A spring-driven trip pin sits in one end of a fuse link. Its housing must guide it, take the spring's force and keep sand out. 30,000 a year.

Datum: the outer face of a copper collar, 1.2 mm thick with an 11 mm hole; outward is positive.
- Behind the collar is an 11.8 mm bore. Conductors lie on the collar beyond 8.5 mm radius.
- The end cap's inner face is at +39.55 mm. An O-ring, 16 × 5 mm, seals against it with about 22 % squeeze.
- The spring, 8 mm across, pushes with 60 N on a seat at -21.45 mm.
- The pin's flange is 12.7 mm across. It stops on a washer, 14.7 × 1.2 mm, whose inner face is at +37.35 mm.
- A 2 mm rod leaves inward on the axis through an O-ring of 1.8 mm cord.
- A ceramic tube, 8 mm across, bears on the housing at -27.85 mm. Its pilot is 4.9 mm across and 3 mm long.
- A nichrome wire is welded beside that tube.

A deep, stepped cup with a wide brim suits cold extrusion; its floor is pierced 2.2 mm for the rod. Low-carbon steel flows well and takes the wire's weld. It is nickel-plated, with the weld area left bare.

The slim tail, 10.4 mm outside and 8.8 mm inside, passes the collar and guides the spring. A knurled neck of 11.08 mm grips the 11 mm hole, and the 16 mm body shoulders on the collar.

The body's 13 mm bore leaves the pin's flange 0.15 mm a side. The washer rests on a ledge, and a 0.5 mm lip is crimped over it, ending 0.5 mm short of the cap. A brim 26 mm across leaves 3.9 mm for the 5 mm ring, a 22 % squeeze.

Below the floor, a socket 8 mm outside and 5 mm inside takes the tube's pilot. The pilot fills 3 mm of its 5.6 mm depth, and the remaining 2.6 mm holds the rod seal. That seal is squeezed from 1.8 to 1.5 mm. The wire is welded to the socket's side.

The part in build123d (millimetres):

```python
"""Striker housing. straight: how far the mouth stands above the washer before it is crimped over."""

from build123d import *

body_l = 291.5
contact_l = 34
cap_t, press_fit = 1, 0.04  # the end cap's sheet, and the neck's grip a side in the collar's hole
collar_t = 1.2
collar_hole = 11
core_l = 276
pin_recess = 1.5
nose_l = 4.5
housing_r, guide_r, tail_r, housing_t, housing_round, neck_l = 8, 6.5, 5.2, 0.8, 0.3, 2
lip_t, mouth_gap, brim_r, brim_t, brim_gap = 0.5, 0.5, 13, 1.5, 3.9  # the brim squeezes an O-ring against the cap
washer_t = 1.2
spring_l = 54
rod_hole = 2.2
insulator_t = 2
gland_d = 5
socket_l = 5.6
bridge_r = 4
end_z = body_l / 2 + contact_l
collar_z = core_l / 2 + collar_t
washer_z, brim_z = end_z - cap_t - mouth_gap - lip_t - washer_t, end_z - cap_t - brim_gap
nose_z = end_z - pin_recess
insulator_z = nose_z - nose_l
spring_z = insulator_z - insulator_t - spring_l


def half_section(*corners):
    """A sketch to revolve about z, through corners (r, z) or (r, z, fillet)."""
    with BuildSketch() as sketch:
        Polygon(*[c[:2] for c in corners], align=None)
        for r, z, size in [c for c in corners if len(c) == 3]:
            fillet(sketch.vertices().sort_by_distance((r, z, 0))[0], size)
    return Plane.XZ * sketch.sketch


straight = None
pierced = True

t, r, floor, ledge = housing_t, housing_round, spring_z - collar_z, washer_z - collar_z
top, mouth_r = ledge + washer_t, housing_r - lip_t
if straight is None:
    mouth = [(housing_r, top + lip_t, r + lip_t), (guide_r, top + lip_t), (guide_r, top), (mouth_r, top, r)]
else:
    mouth = [(housing_r, top + straight), (mouth_r, top + straight)]
neck_r, brim, socket = collar_hole / 2 + press_fit, brim_z - collar_z, floor - t - socket_l
with BuildPart() as housing:
    revolve(half_section(
        (0, floor - t), (gland_d / 2, floor - t, r), (gland_d / 2, socket, r), (bridge_r, socket, r),
        (bridge_r, floor - t, r), (tail_r, floor - t, r), (tail_r, -neck_l - t), (neck_r, -neck_l), (neck_r, 0),
        (housing_r, 0, r), (housing_r, brim - brim_t, r), (brim_r, brim - brim_t, r), (brim_r, brim, r), (housing_r, brim, r),
        *mouth, (mouth_r, ledge, r), (guide_r, ledge, r), (guide_r, t, r), (tail_r - t, t, r),
        (tail_r - t, floor, r), (0, floor)), Axis.Z)
    if pierced:
        Hole(rod_hole / 2)

result = housing.part
```
